A servo reducer moves a robot's ram through a toothed belt. This is the driving wheel.

Datum: the reducer's output face.
- Shaft: 14 mm, from a shoulder at 9 mm to its end at 37 mm, M5 thread in the end. Key 5 × 5 × 20 mm, from 13 to 33.
- Belt: 25 mm wide, 10 mm pitch, steel cords 0.93 mm outside the tooth roots, teeth 2.5 mm high. Its centre runs 24 mm from the datum, and its tooth roots lie 22.9 mm from the shaft's axis.
- Two separate guide rings, bore 38.00 mm and 1.5 mm thick, must sit on the wheel with their inner faces at 11 and 37 mm.
- Peak pull 773 N, torque 18.4 N m, 600 rpm, both directions.
- 200 a year.

A tooth-root radius of 22.9 mm at 10 mm pitch means 15 teeth and a 45.8 mm outside diameter. The gaps are 3.4 mm deep with a round 2.5 mm root, a shape an end mill cuts from each side.

Fixed flanges would block that cutter, which is why the guide rings are separate. Each end has a spigot for one. At 38.08 mm the spigot is 0.08 mm larger than the ring's bore for a press fit, and it lies just below the gap bottoms, so the cutter runs out over it. The toothed part between is 26 mm wide, 1 mm more than the belt.

The key presses on the hub with 18.4 N m / 7 mm = 2,630 N over 2 × 15 mm, or 88 MPa. 7075-T6 takes that and keeps the wheel light. Hard anodising protects the teeth from belt wear.

The model, in build123d:

```python
"""Crosswise pulley. z = 0 is its end on the shaft's shoulder, 9 mm from the reducer's output face; +z points to the shaft's end."""

import math
from collections import namedtuple
from build123d import *

X = Vector(1, 0, 0)
Z = Vector(0, 0, 1)
Reducer = namedtuple("Reducer", "body pilot spigot circle bolt shaft shoulder reach length key key_l end")
SIZE_60 = Reducer(60, 40, 3, 52, 5, 14, 9, 37, 80, 5, 20, 5)
KEYWAY = {5: (3, 2.3), 6: (3.5, 2.8)}  # DIN 6885: depth in the shaft and in the hub
BELT_PITCH = 10
CORD = 0.93
LIFT_TEETH = 20
CROSS_TEETH = 15
LIFT_PULLEY_R, CROSS_PULLEY_R = (round(n * BELT_PITCH / math.tau - CORD, 1) for n in (LIFT_TEETH, CROSS_TEETH))
IDLER_W = 29
RIM_T = 1.5
FLANGE_BORE, FLANGE_PRESS = 38, 0.08  # the flanges of the 15-tooth wheels are pressed on
PIN_COLLAR = 1
SLIDER_T = 8.5
BELT_OVER_SEAT = SLIDER_T + PIN_COLLAR + IDLER_W / 2
HUB_D = 36
CROSS_PULLEY_L = BELT_OVER_SEAT + IDLER_W / 2 - SIZE_60.shoulder
LEAD_IN = 0.5
CUT = Mode.SUBTRACT


def block(x0, x1, y0, y1, z0, z1, mode=Mode.ADD):
    with Locations((min(x0, x1), min(y0, y1), min(z0, z1))):
        Box(abs(x1 - x0), abs(y1 - y0), abs(z1 - z0), align=Align.MIN, mode=mode)


def outline(*points, r=0):
    """A flat outline through the points, with rounded corners."""
    with BuildSketch() as sketch:
        Polygon(*points, align=None)
        if r:
            fillet(sketch.vertices(), r)
    return sketch.sketch


def turned(*profile, mode=Mode.ADD):
    """Revolves a profile of (radius, z) about Z."""
    revolve(Plane.XZ.location * outline(*profile), Axis.Z, mode=mode)


def keyway(bore, key, z0, z1):
    """DIN 6885 keyway in a hub."""
    block(0, bore / 2 + KEYWAY[key][1], -key / 2, key / 2, z0, z1, CUT)


def hub_profile(bore, r, length, hub=0):
    """Blank of a toothed wheel, with lead-ins to its bore."""
    b, c = bore / 2, LEAD_IN
    back = [(HUB_D / 2 - c, 0), (HUB_D / 2, c), (HUB_D / 2, hub), (r, hub)] if hub else [(r, 0)]
    return [(b + c, 0), *back, (r, length), (b + c, length), (b, length - c), (b, c)]


GAP_DEEP, GAP_R, GAP_FLANK = 3.4, 2.5, 25  # T10 gaps, with a round root for the end mill


def spigots(length):
    """The outside of a 15-tooth wheel, with a spigot for a flange at each end."""
    s, c, near, far = (FLANGE_BORE + FLANGE_PRESS) / 2, 0.3, length - IDLER_W + RIM_T, length - RIM_T
    return [(s - c, 0), (s, c), (s, near), (CROSS_PULLEY_R, near), (CROSS_PULLEY_R, far), (s, far), (s, length - c), (s - c, length)]


CROSS_PULLEY_BORE = hub_profile(SIZE_60.shaft, CROSS_PULLEY_R, CROSS_PULLEY_L)
CROSS_PULLEY_PROFILE = [CROSS_PULLEY_BORE[0], *spigots(CROSS_PULLEY_L), *CROSS_PULLEY_BORE[-3:]]


def pulley_gap(r, less=0, flank=5):
    """Flank, root and flank of the gap on +X, as five points; less: so far inside it."""
    centre, out = Vector(r - GAP_DEEP + GAP_R, 0), Vector(flank, 0).rotate(Axis.Z, GAP_FLANK)
    foot = centre + Vector(0, GAP_R - less).rotate(Axis.Z, GAP_FLANK)
    return [foot + out, foot, centre - X * (GAP_R - less), *(Vector(p.X, -p.Y) for p in (foot, foot + out))]


profile = CROSS_PULLEY_PROFILE
teeth = CROSS_TEETH
key = SIZE_60.key

r, length = map(max, zip(*profile))
points = pulley_gap(r)
with BuildSketch() as gap:
    with BuildLine():
        Polyline(points[1], points[0], points[4], points[3])
        ThreePointArc(*points[1:4])
    make_face()
with BuildPart() as wheel:
    turned(*profile)
    extrude([Rot(0, 0, 360 * k / teeth) * gap.face() for k in range(teeth)], length, dir=Z, mode=CUT)
    if key:
        keyway(2 * profile[-1][0], key, 0, length)

result = wheel.part
```
